This part ties a spindle unit's frame to a machine slide. Measure from the first row of slide threads, on the centreline. The slide has M8 threads 63 mm either side, in rows at 0, 35, 70 and 105. On top stand two frame parts with M6 threads in their soles: a block, at 22 either side, 10.5 and 52.5 back; and an upright, at 0 and 42 either side, 74.5 back. The block is located by two 6 x 16 dowels, 27 either side and 31.5 back. Two M8 cap screws with 13 mm heads enter the block from below on the centreline, at 14.5 and 32.5. Nothing may stand below the sole. Drilling pushes back with 800 N, 150 mm above the slide. Coolant splashes it. We need 200 a year.

The thrust tips the unit with 800 x 0.15 = 120 N m, or about 1.1 kN over the 105 mm between the outer bolt rows. A flat steel plate carries that easily, so the screw heads decide the thickness. An M6 button head is 3.3 mm high. I sink it 4 mm, and 9 mm of plate leaves 5 mm under it.

The outline is 144 x 128 mm, which puts 9 mm from the bolt centres to the side edges and 11.5 mm to the ends. I laser the blank from S235, then drill and counterbore. Both faces are ground, since the frame's height and squareness start here. The dowel holes are reamed 0.02 mm under 6, so the pins stay in the plate. Two 15 mm holes let the M8 heads and their key through to the block. Powder coat goes on with the sole masked, and the top masked only under the block, the upright and the M8 heads, since coolant would rust the rest if it were bare.

CAD program (CadQuery, mm):

```python
"""Base. y runs back from the front edge, 11.5 mm ahead of the first row of slide threads; z runs up from the sole."""

import cadquery as cq

PRESS = 0.02
CLEAR = {4: 4.5, 5: 5.5, 6: 6.6, 8: 9}
PAD_Y = 77
BASE_W, BASE_L, BASE_T, BASE_R = 144, 128, 9, 3
BOLT_D, BOLT_SPAN, BOLT_STEP = CLEAR[8], 126, 35  # to match the slide's M8 threads
FOOT_BORE, FOOT_SINK = 11.5, 4
UPRIGHT_T = 18
SADDLE_SCREWS = [(0, 26), (0, 44)]
SADDLE_BORE = 15
PED_FEET = [(x, y) for x in (-22, 22) for y in (22, 64)]
UPRIGHT_FEET = [(x, PAD_Y + UPRIGHT_T / 2) for x in (-42, 0, 42)]
DOWELS = [(x, 43) for x in (-27, 27)]
DOWEL_D = 6

base = (
    cq.Workplane("XY", origin=(0, BASE_L / 2, 0))
    .box(BASE_W, BASE_L, BASE_T, centered=(True, True, False))
    .edges("|Z")
    .fillet(BASE_R)
    .faces(">Z")
    .workplane()
    .rarray(BOLT_SPAN, BOLT_STEP, 2, 4)  # M8 cap screws to the machine's slide
    .hole(BOLT_D)
)
base = (
    base.faces(">Z")
    .workplane(origin=(0, 0, 0))
    .pushPoints(PED_FEET + UPRIGHT_FEET)
    .hole(CLEAR[6])
    .pushPoints(SADDLE_SCREWS)
    .hole(SADDLE_BORE)
    .pushPoints(DOWELS)
    .hole(DOWEL_D - PRESS)
)
# the feet's screw heads sink into the underside
base = base.cut(
    cq.Workplane("XY")
    .pushPoints(PED_FEET + UPRIGHT_FEET)
    .circle(FOOT_BORE / 2)
    .extrude(FOOT_SINK)
)

result = base
```
